On top of a stack of splice trays goes a lid, so that a technician can see the fibres before opening anything. Datum: middle of the lid's underside; y runs back.

- Covers a tray 180 x 92 mm with round ends, squared off at the rear.
- Hinge: two eyes on the tray, x ±74 to ±80, axis at y 56, z 5. Seats 4.3 mm, open upward through a 2.4 mm throat. The lid is pressed straight down into them and must not come out when open.
- Latch: a sprung hook at x -5 to 0 reaches back to y -47.7, its underside at z 2.15.
- Rest: sprung heads at x ±65.5 to ±69.5, y 48.6 to 51.6, tops at z 5.5, rear top edge sloped off 1.4 mm in y and 1 mm in z, must hold the lid up at 50 degrees or more.
- A finger lifts it at either front corner.
- Indoors; 3,000 a year.

Seeing the fibres calls for a clear plastic, and hinge pins that snap call for a tough one, so the lid is moulded in polycarbonate. The gate is at the edge, to leave the clear face unmarked. The mould parts through the pins.

The floor is 2 mm thick and follows the tray's outline. Square rear corners and a 7 mm upstand along the back stiffen the hinge side. Two 3 mm knuckles carry the pins, 4 mm in diameter with flats 2.8 mm apart. The flats spring through the 2.4 mm throat. As the lid turns, the full 4 mm comes across the throat and the pin is captive.

Beside each pin a tooth 2 mm thick reaches 6 mm from the axis. The rest's face is 4.4 mm away, so the tooth clicks past with 1.6 mm of bite. It points 52 degrees down when shut, so it is level, and still pushing past, with the lid at 52 degrees. It comes to rest on the head's slope at about 64 degrees, above the 50 asked for.

A 5 mm wide tongue runs out to y -49 under the hook, and both front corners have rounded grips.

CAD program (CadQuery, mm):

```python
"""Tray lid. A floor and rear wall, with two hinge knuckles, a catch and a grip at each front corner"""

import cadquery as cq

corner_r = 3
wall = 2
draft = 1
play = 0.3
tray_l = 180
tray_r = 46
tray_h = 9
tray_end = tray_l / 2 - tray_r
entry_x = 80
wall_r = tray_r - wall
hinge_y, hinge_z, pin_d, pin_flats = 56, 5, 4, 2.8
eye_t = 6
knuckle_x, knuckle_t = entry_x - eye_t - play, 3
stay_angle = 52
stay_x = 65.5
tooth_l = 5
catch_l = 3
grip_w = 12
grip_angle = 35
latch_x = -5
latch_w = 5

mid_knuckle = cq.Workplane("YZ", origin=(knuckle_x - knuckle_t / 2, hinge_y, hinge_z))

# knuckle
knuckle = (
    cq.Workplane("XY")
    .moveTo(knuckle_x - knuckle_t, wall_r)
    .rect(knuckle_t, hinge_y + corner_r - wall_r, centered=False)
    .extrude(tray_h - play, taper=draft)
    .faces(">Y")
    .edges("|X")
    .fillet(corner_r)
)

# pin: its flats snap through the eye's throat, and turn across it as the lid opens
pin = mid_knuckle.placeSketch(
    cq.Sketch().circle(pin_d / 2).rect(pin_flats, 2 * pin_d, mode="i")
).extrude(entry_x - mid_knuckle.plane.origin.x)

# tooth for the rest, level when the lid is raised by stay_angle
tooth = (
    mid_knuckle.polarArray(tooth_l / 2, 180 + stay_angle, 360, 1)
    .slot2D(tooth_l + wall, wall)
    .extrude(stay_x - mid_knuckle.plane.origin.x)
)
hinges = knuckle.union(pin).union(tooth).mirror("YZ", union=True)

grip = (
    cq.Workplane("XY")
    .moveTo(tray_r, 0)
    .rect(grip_w, grip_w)
    .extrude(wall)
    .edges("|Z")
    .fillet(corner_r)
    .rotate((0, 0, 0), (0, 0, 1), -grip_angle)
    .translate((tray_end, 0, 0))
)
floor = (
    cq.Workplane("XY")
    .slot2D(tray_l, 2 * tray_r)
    .extrude(wall)
    .union(cq.Workplane("XY").moveTo(0, tray_r / 2).rect(2 * entry_x, tray_r).extrude(wall))
    .union(
        cq.Workplane("XY")
        .moveTo(latch_x + latch_w / 2, -(tray_r + catch_l) / 2)
        .rect(latch_w, tray_r + catch_l)
        .extrude(wall)
    )
    .union(grip)
    .union(grip.mirror("YZ"))
)

rear_wall = (
    cq.Workplane("XY", origin=(0, wall_r, wall))
    .rect(2 * entry_x, wall)
    .extrude(tray_h - wall, taper=draft)
)

result = floor.union(hinges).union(rear_wall)
```
